Two plastic water tanks stand one behind the other on a steel shelf, each under a fixed steel band. Design the cushion between band and tank: two per tank, 1,200 a year, one design for both.

The bands' undersides lie 17.5 mm above the nominal tank roofs. One band is 40 mm wide and flat over 318 mm; the other is 26 mm wide and flat over 378 mm.

The tanks are moulded with wide scatter. With warmth added, a roof can sit up to 7 mm higher or lower than nominal. The cushions must still touch a low tank, and must not crush the roof of a high one. They only stop the tank from hopping on bumps; its weight rests on the shelf. Expect spilt water and cleaning agent.

The scatter decides the thickness. With 17.5 mm nominal and 7 mm either way, the gap runs from 10.5 to 24.5 mm. Foam of 25 mm would touch at the wide end by only 0.5 mm, and strip this thick commonly varies by more than 1 mm, so a thin pad would hang free over a low tank. The pad is therefore 27 mm thick, and the strip is ordered at plus or minus 2 mm, 25 to 29 mm: the thinnest still touches a low tank, by 0.5 mm. At 27 mm it is squeezed by 9.5 mm at nominal, and by 16.5 mm at the tight end. The push on a high roof is to be tested with a 29 mm pad, squeezed by 18.5 mm.

The width is 24 mm, which suits the narrower 26 mm band, so one pad serves both. It is 90 mm long, and two fit easily on either flat.

Spilt water calls for closed cells, so the material is EPDM foam. It comes as self-adhesive strip of this section and is only cut to length, so there is no die and hardly any waste. The adhesive side goes on the band.

CAD program (build123d, mm):

```python
"""Tank pad. Drawn at its free height, and squeezed by 9.5 at nominal; the thinnest still touches a roof that is 7 low, by 0.5."""

import math
from build123d import *

ADD = Mode.ADD
VIEWS = {"x": (Plane.YZ, 1), "y": (Plane.XZ, -1), "z": (Plane.XY, 1)}


def cos(a):
    return math.cos(math.radians(a))


def tan(a):
    return math.tan(math.radians(a))


def rect(w, h, r=0, at=(0, 0)):
    return [(at[0] + a * w / 2, at[1] + b * h / 2, r) for a, b in ((-1, -1), (1, -1), (1, 1), (-1, 1))]


FOAM_PAD = (90, 24)
CUSHION_T = 27  # the strip is ordered at plus or minus 2


def corners(points):
    """Each corner, anticlockwise: its place, the ways in and out, and its radius."""
    if sum(a[0] * b[1] - a[1] * b[0] for a, b in zip(points, [*points[1:], points[0]])) < 0:
        points = points[::-1]
    at = [Vector(*p[:2]) for p in points]
    return [(p, (p - at[k - 1]).normalized(), (at[(k + 1) % len(at)] - p).normalized(), (*points[k], 0)[2]) for k, p in enumerate(at)]


def sketch(points):
    """The face inside an outline."""
    if isinstance(points, Face):
        return points
    arcs = []
    for p, a, b, r in corners(points):
        half = a.get_angle(b) / 2
        arcs.append((p - a * r * tan(half), p + (b - a).normalized() * r * (1 / cos(half) - 1), p + b * r * tan(half)) if r else (p,))
    edges = []
    for arc, following in zip(arcs, [*arcs[1:], arcs[0]]):
        if len(arc) == 3:
            edges.append(Edge.make_three_point_arc(*arc))
        if (following[0] - arc[-1]).length > 1e-5:
            edges.append(Edge.make_line(arc[-1], following[0]))
    return Face(Wire(edges))


def pads(view, shapes, a, b, mode=ADD):
    """Extrudes outlines from a to b along an axis ("x", "y", "z") or a plane's normal."""
    plane, sign = VIEWS[view] if isinstance(view, str) else (view, 1)
    faces = [plane.offset(sign * a) * sketch(shape) for shape in shapes]
    return extrude(faces, amount=abs(b - a), dir=plane.z_dir * math.copysign(1, sign * (b - a)), mode=mode)


def pad(view, shape, a, b, mode=ADD):
    return pads(view, [shape], a, b, mode)


thickness = CUSHION_T

with BuildPart() as foam:
    pad("z", rect(*FOAM_PAD), 0, thickness)

result = foam.part
```
